- Leads the 4.8 mm encoder cable out of the side of a servo motor's rear cap, and holds its gland.
- Datum: centre of a recess in the cap's flat side; x runs rearward.
- The recess is 1.65 mm deep. It is moulded 25.9 × 18.4 mm, corners R0.9; welding melts 0.1 mm off its wall, which makes it 26.1 × 18.6 mm, corners R1. The cap is PBT-GF30, and the joint has to be permanent and watertight.
- The wires come through an 11.2 mm hole in the recess at x = 6.05 mm.
- Cable gland: M10 × 1, thread 4.5 mm long, on the same axis. Its round flange is 11.6 mm across and seals with an O-ring. It stands 6.5 mm above its seat and is tightened to 1.5 N m.
- Room: the cap's side ends at x = 14.75 mm and is 37 mm wide. Box and gland together may stand 18 mm high.
- Jets of water, IP65; 50 N pull on the cable.
- Yearly need: 20,000.

The joint decides the material: an ultrasonic weld wants the same plastic on both sides, so the box is PBT-GF30 V0 like the cap, and moulded.

A tongue 1 mm thick and 1.4 mm deep goes into the recess. Its first 1 mm is the weld. The model shows this as welded, 26.1 × 18.6 mm; it must be moulded 0.1 mm larger a side, 26.3 × 18.8 mm, so that it overlaps the moulded recess by 0.2 mm a side and has something to melt. The tip is 0.13 mm smaller a side than the weld as drawn, and leads it in with 0.03 mm of play a side. The recess's spare 0.25 mm takes the melt.

The box is 28.5 × 21 × 8.3 mm with 2.2 mm walls. That covers the recess all round and ends at x = 14.25 mm. With the gland it stands 14.3 mm high.

A 2.2 mm wall is too thin for a 4.5 mm thread, so a boss reaches inward round it. Tightening pulls with about 1.5/(0.2 × 0.010) = 750 N, roughly 5 MPa over the thread's cylinder. The thread is tapped after moulding. A round, flat recess 13.2 mm across seats the gland's O-ring.

The model, in CadQuery:

```python
"""Encoder outlet box, drawn as welded. z = 0 is the face on the cap.

The mould is cut for encoder_box_moulding(WELD_SHEAR / 2), and the thread is tapped afterwards.
"""

import cadquery as cq

MOULD_R = 0.6  # in the inside corners of castings and mouldings
ENCODER_BOX = (28.5, 21, 8.3)  # long, wide, high
ENCODER_BOX_Z = 89.25
ENCODER_BOX_WALL = 2.2
TONGUE_T, TONGUE_H = 1, 1.4  # welded into the cap
WELD_SHEAR = 0.2
WELD_L = 1
GLAND_Z = 95.3
GLAND_RECESS_D, GLAND_RECESS = 13.2, 0.5
GLAND_D = 10
GLAND_PITCH = 1
GLAND_THREAD = 4.5
BOX_DRAFT = 1
GLAND_X = GLAND_Z - ENCODER_BOX_Z
TONGUE = [size - 2 * (ENCODER_BOX_WALL - TONGUE_T) for size in ENCODER_BOX[:2]]
GLAND_SEAT = ENCODER_BOX[2] - GLAND_RECESS


def rounded_rect(long, wide, radius):
    return cq.Sketch().rect(long, wide).vertices().fillet(radius)


def encoder_box_moulding(melt=0):
    """melt: what the tongue's bead has more as moulded, and loses in the weld."""
    long, wide, high = ENCODER_BOX
    wall, lead = ENCODER_BOX_WALL, WELD_SHEAR / 2 + 0.03
    box = (
        cq.Workplane("XY")
        .placeSketch(rounded_rect(long, wide, 1.2))
        .extrude(high, taper=BOX_DRAFT)
        .faces(">Z")
        .edges()
        .fillet(0.5)
    )
    for more, deep in ((melt, WELD_L), (-lead, TONGUE_H)):  # the bead, and the tip that leads it in
        tongue = rounded_rect(*[size + 2 * more for size in TONGUE], 1 + more)
        box = box.union(cq.Workplane("XY").placeSketch(tongue).extrude(-deep))
    cavity = (
        cq.Workplane("XY", origin=(0, 0, -TONGUE_H))
        .placeSketch(rounded_rect(long - 2 * wall, wide - 2 * wall, 0.9))
        .extrude(high - wall + TONGUE_H, taper=BOX_DRAFT)
        .faces(">Z")
        .edges()
        .fillet(MOULD_R)
    )
    boss = cq.Solid.makeCone(  # boss for the gland's thread
        GLAND_D / 2 + 1.5,
        GLAND_D / 2 + 1.6,
        GLAND_THREAD - 1,
        pnt=cq.Vector(GLAND_X, 0, GLAND_SEAT - GLAND_THREAD),
    )
    seat = cq.Workplane("XY", origin=(GLAND_X, 0, GLAND_SEAT))
    return (
        box.cut(cavity)
        .union(cq.Workplane(obj=boss))
        .cut(seat.circle((GLAND_D - GLAND_PITCH) / 2).extrude(-GLAND_THREAD))
        .cut(seat.circle(GLAND_RECESS_D / 2).extrude(GLAND_RECESS))
    )


thread = (  # M10 x 1, as long as the gland's thread; tightening takes a sixth of its strength
    cq.Workplane("XY", origin=(GLAND_X, 0, GLAND_SEAT))
    .circle(GLAND_D / 2)
    .extrude(-GLAND_THREAD)
)

result = encoder_box_moulding().cut(thread)
```
